- Turned a quarter turn by a key lock in a freezer door, it catches behind a striker on the cabinet.
- Datum: lock axis; heights up from it, depths forward from the cabinet face, mm.
- The lock's plug is 11 mm across and ends at depth 8.5 in a 6 mm square stub, 3.9 long toward the cabinet. A 12 mm washer and an M4 screw close it.
- Striker axis: 19 above the lock axis, pointing forward. Post 8.5 across; head 22 across. The head's underside is flat out to 17 mm diameter at depth 10.5, then slopes away.
- Unlocked, the cam must pass below the head as the door opens.
- Surrounding pocket, seen from the front: 12.5 to the left, 20 to the right, 11.5 below, 30.5 above.
- Load: 550 N toward the cabinet, from a pull on the locked door.
- Quantity: 2,000 a year.

The outline follows from two positions. Unlocked, the upper edge is 7 mm above the axis, and the striker's head begins at 8 mm, so it passes with 1 mm to spare. Locked, the nose points up and reaches 13.5 mm: 3 mm onto the flat of the head, and 1.25 mm short of the post.

The load acts about 12 mm from the axis. The weakest section runs through the square hole, where 17 − 6.2 = 10.8 mm of width remains. At 4 mm thickness the stress is 550 × 12 / (10.8 × 4² / 6) = 229 MPa, so I use S355.

The thickness also suits the stub: at 3.9 mm it ends just below the cam's face, so the washer clamps the cam and not the stub. The cam is a flat laser-cut plate with 8 mm corners, which keep its sweep inside the pocket. The hole is 6.2 mm square.

The model, in FreeCAD:

```python
"""Lock cam. A quarter turn brings its nose up behind the striker.

Drawn unlocked: seen from the front, the nose points right (+X), and Z is up.
The origin is on the lock axis at depth 8.5, where the plug ends; Y runs toward the cabinet.
"""

import FreeCAD as App
import Part
from FreeCAD import Vector

CAM_T = 4

cam = Part.makeBox(23.5, CAM_T, 17, Vector(-10, 0, -10))
corners = [e for e in cam.Edges if abs(e.Length - CAM_T) < 1e-6]
cam = cam.makeFillet(8, corners)
cam = cam.cut(Part.makeBox(6.2, CAM_T, 6.2, Vector(-3.1, 0, -3.1)))

result = cam
Part.show(result)
```
